This panel closes the underside of a patrol robot's tail and carries what people reach or hear there. It slopes up rearward at 21° and is sprayed from below. Build rate: 40 a year.

Positions are x, y in mm in the panel's plane, from a point 1 mm ahead of the middle of its front edge, y forward:
- Welded frame plates on top: x ±58 to ±62, y −3 to −90
- Speaker, 64 square, four M4 on a 52 square: (−172, −42)
- Microphone, M18: (0, −85)
- Master switch, M22, body Ø40 above, with a 3 mm anti-turn nib reaching 12.7 from its axis: (84, −97)
- Fuse box above, flange 96 × 64, lid 64 × 46 opening downward, four M4 at 80 × 48: (148, −42)
- Two 8 mm push-in vents: (±25, −50)
- Tail housing screws, 3.5 mm: (±95, −126)

The body leaves 300 mm each side at the front and about 145 mm at the back, 140 mm behind.

Nothing here needs a flange, so the pan is one flat 3 mm plate of 5052-H32, laser cut and welded to the frame plates. Its outline follows the narrowing body, 596 mm wide and 138 mm deep.

- **Speaker:** five slots of 4 × 32 mm pass the sound. Pressed-in M4 nuts take its screws.
- **Master switch:** a 22.5 mm hole with a 3.4 mm notch keeps the switch from turning with its knob. Its body clears the frame plate by 2 mm.
- **Fuse box:** the 66 × 48 mm opening lets the lid drop out. It leaves a land of 8 to 15 mm under the flange for a gasket.
- **Microphone:** the hole has 0.5 mm of play.

The M4 nut holes are drilled at 5.4 mm for a true press fit. The rest come from the laser.

CAD program (CadQuery, mm):

```python
"""Tail pan."""

import cadquery as cq


def both(points):
    """Points and their mirror images across x = 0."""
    return [(s * p[0], *p[1:]) for p in points for s in (1, -1)]


def symmetric(half):
    """A closed outline from its right half."""
    return [*half, *((-p[0], *p[1:]) for p in half[::-1] if p[0])]


def around(at, points):
    """Points given from a centre."""
    return [(at[0] + x, at[1] + y) for x, y in points]


CLEAR = {3: 3.4, 4: 4.5, 5: 5.5, 6: 6.6, 8: 9, 10: 11}
CLINCH_D, PANEL_PLAY = 5.4, 0.5

SHEET_T = 3
SPEAKER_AT, SPEAKER_HOLES, TAIL_SCREWS, TAIL_VENTS = (-172, -42), both([(26, 26), (26, -26)]), both([(95, -126)]), both([(25, -50)])
MICROPHONE_AT = (0, -85)  # the intercom listens through the tail pan, out of the rain
MICROPHONE_D = 18
MASTER_AT = (84, -97)
MASTER_D = 22
FUSE_AT = (148, -42)
FUSE_LID = (64, 46, 14)
FUSE_SCREWS = both([(40, 24), (40, -24)])

# corners (x, y), or (x, y, radius) where they are rounded
corners = symmetric([(298, -1, 3), (285, -24, 30), (253, -45), (207, -77), (168, -106), (150, -122, 20), (143, -139, 3)])

part = cq.Workplane("XY").polyline([c[:2] for c in corners]).close().extrude(SHEET_T)
for x, y, *radius in corners:
    if radius:
        part = part.edges(cq.selectors.NearestToPointSelector((x, y, SHEET_T / 2))).fillet(radius[0])

nib = MASTER_D / 2 + 2
fuse_opening = (
    cq.Workplane("XY", origin=(*FUSE_AT, 0))
    .rect(FUSE_LID[0] + 2, FUSE_LID[1] + 2)
    .extrude(SHEET_T)
    .edges("|Z")
    .fillet(7)
)

result = (
    cq.Workplane("XY")
    .add(part.val())
    .pushPoints([(SPEAKER_AT[0] + 8 * k, SPEAKER_AT[1]) for k in range(-2, 3)])
    .slot2D(32, 4, 90)
    .cutThruAll()
    .pushPoints(TAIL_SCREWS)
    .circle(2)
    .cutThruAll()
    .pushPoints(TAIL_VENTS)
    .circle(4.1)
    .cutThruAll()
    .pushPoints([MICROPHONE_AT])
    .circle((MICROPHONE_D + PANEL_PLAY) / 2)
    .cutThruAll()
    .pushPoints([MASTER_AT])
    .circle((MASTER_D + PANEL_PLAY) / 2)
    .cutThruAll()
    .pushPoints([(MASTER_AT[0] + nib / 2, MASTER_AT[1])])
    .rect(nib, 3.4)  # for the nib that keeps the switch from turning
    .cutThruAll()
    .cut(fuse_opening)
    .pushPoints(around(FUSE_AT, FUSE_SCREWS))
    .circle(CLEAR[4] / 2)
    .cutThruAll()
    # For M4 self-clinching nuts.
    .pushPoints(around(SPEAKER_AT, SPEAKER_HOLES))
    .circle(CLINCH_D / 2)
    .cutThruAll()
)
```
